A rib of 0.5 mm 5052-H32 aluminium sheet in a drone's hull has an inside corner, rounded at 10 mm, where its low inner run meets a tall upright edge. An arm's lift of 74 N, 454 mm further out, bends the rib there with up to 34 N m, which it shares with the hull's skin. Design the reinforcement for the rib's flat back; 1200 are needed a year. Take the corner's sharp point as datum. The rib's lower edge is 27 mm below it, and 23.6 mm below at a point 10 mm outward. The flange on its top edge stops 20 mm inward. A strap slot begins 50 mm inward, and a grommet's flange begins 12 mm outward. The space is dry.

The corner needs more thickness over a short length, and a thicker rib would carry that mass everywhere. A flat patch of 1 mm 5052-H32, laser-cut and bonded to the back, triples the thickness where it lies. Straight below the corner it covers 18 of the rib's 27 mm, so the section there grows from 13.5 to 31.5 mm², or 2.3 times. It is the rib's own alloy, so the two stretch alike.

The patch wraps the corner with the same 10 mm radius. It reaches 45 mm inward: that is 25 mm past the end of the rib's flange, so load leaves the flange over the patch, and still clears the strap slot by 5 mm. It runs 26 mm up the upright edge and 10 mm outward, 2 mm short of the grommet.

Below the corner it is 18 mm deep, inside the rib's lower edge. Toward its inner end it tapers to 6 mm, so that stiffness builds up gradually and the end of the bond isn't loaded all at once. The outer corners are rounded at 3 mm.

CAD program (FreeCAD, mm):

```python
"""Rib doubler. Bonded to a rib's back where that is shallowest, at the foot of its upright edge. Its origin is the rib's inside corner."""

import FreeCAD as App
import Part
from FreeCAD import Vector

RIB_CORNER_R = 10  # at the foot of the rib's upright edge, which the hull's twist in yaw loads most
DOUBLER = (45, 26, 10, 18)  # from the rib's inside corner: inward, up, outward, down
DOUBLER_TIP = 6  # it tapers inward to this depth
DOUBLER_T = 1

inward, up, outward, down = DOUBLER
points = [(0, 0), (-inward, 0), (-inward, -DOUBLER_TIP), (0, -down), (outward, -down), (outward, up), (0, up), (0, 0)]
outline = Part.makePolygon([Vector(x, y, 0) for x, y in points])
doubler = Part.Face(outline).extrude(Vector(0, 0, DOUBLER_T))

inside_corner = Vector(0, 0, DOUBLER_T / 2)
upright = [e for e in doubler.Edges if abs(e.CenterOfMass.z - DOUBLER_T / 2) < 1e-6]
doubler = doubler.makeFillet(DOUBLER_TIP / 2, [e for e in upright if e.CenterOfMass.distanceToPoint(inside_corner) > 1e-6])
doubler = doubler.makeFillet(RIB_CORNER_R, [e for e in doubler.Edges if e.CenterOfMass.distanceToPoint(inside_corner) < 1e-6])

result = doubler
Part.show(result)
```
